Encloses a fanless 120 W pump motor, shaft down, and sheds its heat. Sizes in mm from the lower joint face and shaft axis; angles counterclockwise from above.
- Stator core: steel, 90.14 h6, shrunk in from 26 to 60 up. It must hold 1.3 N m at 100 °C. Rotor gap 0.3.
- Winding: 80 across, up to 78.
- Upper bearing: 35 x 11, from 89 up, then a 1.7 wave washer.
- End shield: spigot 91.96 across, 7 high, with an O-ring 93 across; four M3 at radius 49.5, from 0°.
- Pump support: four M4 at radius 52, at 40, 140, 220 and 320°.
- Terminal box at 180°: gasketed face 58 out, centred 54.5 up; four M4 on a 50 square. Its leads pass a grommet for a 12 hole in a 3 wall, 69 up.
- Air to 35 °C, coolant splash, IP54.
- 6,000 a year.

With no fan, the heat must leave through the wall into rising air. I die-cast the housing in A380 with upright fins, which also lie the way the die opens.

The stator seat is 90 H7, so the loosest fit is 0.14 - 0.022 - 0.035 = 0.083 mm. At 100 °C the aluminium outgrows the steel by 0.00001 x 90 x 80 = 0.072 mm, and the core stays tight. A 1 mm shoulder stops it at 60 mm.

Joint, stator seat and bearing seat are turned in one chucking, because the rotor gap is only 0.3 mm. The bearing seat is 11 + 1.7 = 12.7 mm deep. The mouth opens to 93.5 mm, so the 93 mm O-ring enters without being cut.

The joint ring is 7 mm thick for the M4 threads. Pockets 4 mm deep between its screws keep the casting's walls even. The box pad is hollow for the same reason, and inside it a flat spot seats the grommet on the round wall.

The model, in CadQuery:

```python
"""Stator housing, shaft down. The lower joint face lies at z = 254, so heights here are 254 more than those measured from that face."""

import math
import cadquery as cq

M4 = 4
M3 = 3
CAST_DRAFT = 2
WALL = 3.5
JOINT_Z, TOP_Z, RING_R, RING_H = 254, 361, 60, 7
BARREL_R, BARREL_TOP_R, CROWN = 50, 47.5, 8
FIN_PITCH, FIN_R, FIN_TOP_R, FIN_TIP, FIN_ROOT, FIN_BLEND = 20, 59.6, 55, 2.2, 7, 0.6
FIN_ROOT_R, LAST_FIN, PAD_FIN_Y, LOW_FIN_R, LOW_FIN_Z = 38, 150, 10, 53, 335
PAD_X, PAD_Z, PAD_SIDE, PAD_EAR, PAD_OPEN, PAD_PITCH = -58, 308.5, 56, 5.5, 48, 50
REGISTER_R, REGISTER_H, REGISTER_LEAD, RING_RECESS = 46, 7.5, (0.75, 2), (7, 4)
BUSH_X, BUSH_Z, BUSH_SEAT, PAD_THREAD = -46.6, 323, 17, 10
BUSH_HOLE = 12
BUSH_GRIP = 3
TIE_R = 52
TIE_ANGLES = (40, 140, 220, 320)
TIE_POCKET = 4.8
CORE_Z = 280
CORE_H = 34
STATOR_R = 45
BEARING_D = 35
BEARING_W = 11
UPPER_BEARING_Z = 343
HUB_R = 21.5
ABUTMENT_R = 14
WAVE_H = 1.7
SHIELD_SCREW_R = 49.5
SHIELD_THREAD = 6
PAD = cq.Plane((PAD_X, 0, PAD_Z), (0, -1, 0), (-1, 0, 0))
SHAFT_TOP = UPPER_BEARING_Z + BEARING_W
BUSH = cq.Plane((BUSH_X, 0, BUSH_Z), (0, -1, 0), (-1, 0, 0))


def polar(radius, angle):
    return radius * math.cos(math.radians(angle)), radius * math.sin(math.radians(angle))


def corners(pitch):
    return [(x * pitch / 2, y * pitch / 2) for x, y in ((1, 1), (-1, 1), (-1, -1), (1, -1))]


TIES = [polar(TIE_R, a) for a in TIE_ANGLES]
SHIELD_SCREWS = [polar(SHIELD_SCREW_R, a) for a in range(0, 360, 90)]


def revolved(*points):
    """Feature: a section of (radius, height) or (radius, height, corner radius), turned about the plane's upright axis."""
    outline = [p[:2] for p in points]
    section = cq.Sketch().polygon([*outline, outline[0]])
    for r, z, corner in (p for p in points if len(p) == 3):
        section = section.reset().vertices(cq.NearestToPointSelector((r, z, 0))).fillet(corner)
    return cq.Workplane("XZ").placeSketch(section.reset()).revolve(360, (0, 0, 0), (0, 1, 0))


def meets(edge, body):
    """Whether the middle of an edge lies on a body."""
    return cq.Vertex.makeVertex(*edge.positionAt(0.5).toTuple()).distance(body.val()) < 1e-3


def eared(side, ear, corner=2, mode="a"):
    """A square with an ear, or a notch, at each of the pad's four screws."""
    return (
        cq.Sketch()
        .rect(side, side)
        .push(corners(PAD_PITCH))
        .circle(ear, mode=mode)
        .clean()
        .reset()
        .vertices()
        .filter(lambda v: math.isclose(max(abs(v.X), abs(v.Y)), side / 2, abs_tol=1e-5))
        .fillet(corner)
        .reset()
    )


def pocket_outline(first, last, radius, width, screw_boss, z):
    """A curved slot, notched on its inner side by the boss of the shield screw at its middle."""
    inner, outer, middle = radius - width / 2, radius + width / 2, (first + last) / 2
    # Half the angle that the boss takes out of the inner side
    notch = math.degrees(math.acos((inner**2 + SHIELD_SCREW_R**2 - screw_boss**2) / (2 * inner * SHIELD_SCREW_R)))
    return (
        cq.Workplane("XY", origin=(0, 0, z))
        .moveTo(*polar(outer, first))
        .threePointArc(polar(outer, middle), polar(outer, last))
        .tangentArcPoint(polar(inner, last), relative=False)
        .threePointArc(polar(inner, (last + middle + notch) / 2), polar(inner, middle + notch))
        .threePointArc(polar(SHIELD_SCREW_R + screw_boss, middle), polar(inner, middle - notch))
        .threePointArc(polar(inner, (first + middle - notch) / 2), polar(inner, first))
        .tangentArcPoint(polar(outer, first), relative=False)
        .close()
        .val()
    )


def pockets_between(angles, radius, width, boss, depth, taper):
    """Curved pockets that core out a thick ring between the bosses of its screws."""
    margin = math.degrees((boss + width / 2) / radius)
    draft = depth * math.tan(math.radians(taper))
    pockets = []
    for start, end in zip(angles, angles[1:]):
        first, last = start + margin, end - margin
        pockets.append(cq.Solid.makeLoft([
            pocket_outline(first, last, radius, width, M3, JOINT_Z),
            pocket_outline(first, last, radius, width - 2 * draft, M3 + draft, JOINT_Z + depth),
        ]))
    return cq.Workplane(obj=cq.Compound.makeCompound(pockets))


def housing_fins():
    blade = (
        cq.Workplane("XY", origin=(0, 0, JOINT_Z))
        .polyline([(FIN_ROOT_R, -FIN_ROOT / 2), (RING_R + 1, -FIN_TIP / 2), (RING_R + 1, FIN_TIP / 2), (FIN_ROOT_R, FIN_ROOT / 2)])
        .close()
        .extrude(TOP_Z - JOINT_Z, taper=0.55)
        .val()
    )
    places = [cq.Location((0, 0, 0), (0, 0, 1), a) for a in range(-LAST_FIN, LAST_FIN + 1, FIN_PITCH)]
    places += [cq.Location((0, side * PAD_FIN_Y, 0), (0, 0, 1), 180) for side in (-1, 1)]  # the two at the pad lie square to it
    fins = cq.Workplane(obj=cq.Compound.makeCompound([blade.moved(place) for place in places]))
    return fins.intersect(revolved((0, JOINT_Z), (FIN_R, JOINT_Z), (FIN_TOP_R, TOP_Z - 1, CROWN + 2), (0, TOP_Z - 1)))


def pad_sector():
    """The room between the two radial fins that flank the terminal box's pad."""
    return (
        cq.Workplane("XY")
        .polyline([(0, 0), polar(2 * RING_R, LAST_FIN), polar(2 * RING_R, -LAST_FIN)])
        .close()
        .extrude(TOP_Z)
    )


def housing_pad():
    depth = 20
    draft = depth * math.tan(math.radians(CAST_DRAFT))
    return (
        cq.Workplane(PAD)
        .placeSketch(
            eared(PAD_SIDE, PAD_EAR),
            eared(PAD_SIDE + 2 * draft, PAD_EAR + draft, 2 - draft).moved(cq.Location((0, 0, -depth))),
        )
        .loft()
        .intersect(pad_sector())
    )


def pad_opening():
    depth = 21
    draft = depth * math.tan(math.radians(CAST_DRAFT))
    return (
        cq.Workplane(PAD)
        .placeSketch(
            eared(PAD_OPEN, PAD_EAR, mode="s"),
            eared(PAD_OPEN - 2 * draft, PAD_EAR + draft, 2 - draft, mode="s").moved(cq.Location((0, 0, -depth))),
        )
        .loft()
    )


def housing_casting():
    ring_top, ceiling, seat_top = JOINT_Z + RING_H, TOP_Z - WALL, SHAFT_TOP + WAVE_H
    low_fin = (
        cq.Workplane("XY", origin=(0, 0, ring_top))
        .moveTo(LOW_FIN_R - 2.5, 0)
        .rect(5, 2.8)
        .workplane(offset=LOW_FIN_Z - ring_top)
        .moveTo(BARREL_TOP_R + 1 - 2.5, 0)
        .rect(5, 1.4)
        .loft(ruled=True)
        .val()
    )
    low_fins = cq.Compound.makeCompound([
        low_fin.moved(cq.Location((0, 0, 0), (0, 0, 1), a))
        for a in range(FIN_PITCH // 2 - LAST_FIN, LAST_FIN, FIN_PITCH)
        if a % 360 not in TIE_ANGLES
    ])
    barrel = revolved((0, JOINT_Z), (RING_R, JOINT_Z), (RING_R, ring_top), (BARREL_R, ring_top + 2.5, 4), (BARREL_TOP_R, TOP_Z, CROWN), (0, TOP_Z))
    fins = housing_fins()
    housing = (
        barrel.union(fins)
        .edges()
        .filter(lambda e: meets(e, barrel) and meets(e, fins))
        .fillet(FIN_BLEND)
    )
    housing = (
        housing.union(housing_pad())
        .cut(pad_opening())
        .union(barrel)
        .union(cq.Workplane(obj=low_fins))
    )
    # The ring is cored out between the screws
    housing = housing.cut(
        pockets_between((*TIE_ANGLES, TIE_ANGLES[0] + 360), TIE_R + 1, RING_RECESS[0], TIE_POCKET, RING_RECESS[1], 8)
    )
    # Register, stator seat and the upper bearing's hub
    return housing.cut(
        revolved((0, JOINT_Z), (REGISTER_R + REGISTER_LEAD[0], JOINT_Z), (REGISTER_R, JOINT_Z + REGISTER_LEAD[1]), (REGISTER_R, JOINT_Z + REGISTER_H),
                 (STATOR_R, JOINT_Z + REGISTER_H + 2), (STATOR_R, CORE_Z + CORE_H), (STATOR_R - 1, CORE_Z + CORE_H), (STATOR_R - 2, ceiling, 4),
                 (HUB_R + 0.5, ceiling, 1.5), (HUB_R - 0.3, UPPER_BEARING_Z), (BEARING_D / 2 + 0.5, UPPER_BEARING_Z), (BEARING_D / 2, UPPER_BEARING_Z + 0.5),
                 (BEARING_D / 2, seat_top), (ABUTMENT_R, seat_top), (ABUTMENT_R - 1, ceiling), (0, ceiling))
    )


joint = cq.Workplane("XY", origin=(0, 0, JOINT_Z))
housing = (
    housing_casting()
    .cut(joint.pushPoints(TIES).circle(M4 / 2).extrude(2 * RING_H, combine=False))
    .cut(cq.Workplane(PAD).pushPoints(corners(PAD_PITCH)).circle(M4 / 2).extrude(-PAD_THREAD))
    .cut(joint.pushPoints(SHIELD_SCREWS).circle(M3 / 2).extrude(SHIELD_THREAD, combine=False))
    .cut(cq.Workplane(BUSH).circle(BUSH_SEAT / 2).extrude(BUSH_X - PAD_X))
    .cut(cq.Workplane(BUSH).circle(BUSH_HOLE / 2).extrude(-2 * BUSH_GRIP))
)

result = housing
```
